The hinge of a microscope's binocular ends in an open aluminium hub, 36 mm outside and 32 mm inside, and dust must be kept from the prism within. Measured from the hub's rim, the prism's cell begins 5.5 mm down. The closure sits in plain view between the eyepieces, carries nothing but a careless thumb, and need never come off once the prisms are aligned. Each microscope has one, so plan for 12 a year.

Since it stays on for good, a press fit is simplest: no screws to show, and no gap for dust. The plug part is 32.08 mm across, 0.08 mm over the bore. The hub's 2 mm wall stretches by 0.08 / 32 = 0.25 %, about 170 MPa, which 6061-T6 bears without yielding.

It goes 5 mm deep and so stops 0.5 mm above the prism's cell. A 0.5 mm chamfer starts it straight. A rim 1.5 mm thick seats on the hub and matches its 36 mm, so the joint looks like one line; its edge is chamfered as well.

The cap is turned from bar and parted off, then faced in a second holding and painted. Using the hub's own metal keeps the fit the same as the room warms.

The model, in OpenSCAD:

```openscad
// Hub cap.

$fn = 96;

HUB_D = 36;
HUB_BORE = 32;
HUB_PRESS = 0.08;

// A section of (radius, z) points, revolved about z.
module turned(points) {
    rotate_extrude()
        polygon(points);
}

module hub_cap() {
    r = (HUB_BORE + HUB_PRESS) / 2;
    rim = HUB_D / 2;
    turned([[0, -5], [r - 0.5, -5], [r, -4.5], [r, 0], [rim, 0], [rim, 1], [rim - 0.5, 1.5], [0, 1.5]]);
}

hub_cap();
```
